Two main power leads, each 6 mm thick, run between the hub plates of a multirotor aircraft and could chafe on metal. Design the piece that keeps them in place. The datum is the centre of an 8.6 mm square opening in the lower plate, on the aircraft's centre line.

1. The plates are 2 mm thick with 28 mm between them.
2. Corners of metal clamps stand 8 mm to each side of the centre line.
3. The leads pass fore and aft, touching side by side, 14 mm above the lower plate.
4. Behind the datum they rise toward a window in the upper plate, whose edge is 21 mm behind. They must not touch that edge.
5. The leads are threaded before their ends are soldered.
6. Peak current is 144 A, so the piece must insulate.
7. Nothing may work loose by vibration. 100 a year.

Only 16 mm are free between the clamps and the leads need 12, so the body is 15 mm wide. A slot of 12.6 x 6.4 mm holds the pair side by side at mid-height and leaves 1.2 mm walls. It can be a closed way, since the leads are threaded before soldering.

No screw is needed. An 8 mm square key, 2 mm deep, drops into the lower plate's opening and stops it turning. At 27.7 mm the body is just lower than the gap, so the upper plate shuts it in.

Where the leads rise, a 1.5 mm roof reaches back from the top of the body to 23 mm behind the datum. That is 2 mm past the window's edge, so the leads meet nylon and not cut metal.

PA12 insulates. At 100 a year, powder printing forms the slot, key and overhanging roof together without a mould.

The model, in build123d:

```python
"""Lead guide. Holds the main leads off the root clamps and the upper plate; keyed into the lower plate and shut in by the upper."""

from build123d import *

LEAD_IN = 0.5
PRINT_PLAY = 0.3
PLATE_T = 2
CLAMP_H = 14
GUIDE = (15, 12)
GUIDE_WAY = (12.6, 6.4)
GUIDE_KEY = (8, 8)
GUIDE_ROOF = (17, 1.5)
BASE = (Align.CENTER, Align.CENTER, Align.MIN)

height = 2 * CLAMP_H - PRINT_PLAY
with BuildPart() as guide:
    Box(*GUIDE, height, align=BASE)
    with BuildSketch():
        RectangleRounded(*GUIDE_KEY, 1)
    extrude(amount=-PLATE_T)
    chamfer(guide.faces().sort_by(Axis.Z)[0].edges(), LEAD_IN)
    with Locations((0, GUIDE[1] / 2, height)):
        Box(GUIDE[0], *GUIDE_ROOF, align=(Align.CENTER, Align.MIN, Align.MAX))
    with BuildSketch(Plane.XZ):
        with Locations((0, CLAMP_H)):
            SlotOverall(*GUIDE_WAY)
    extrude(amount=GUIDE[1], both=True, mode=Mode.SUBTRACT)

result = guide.part
```
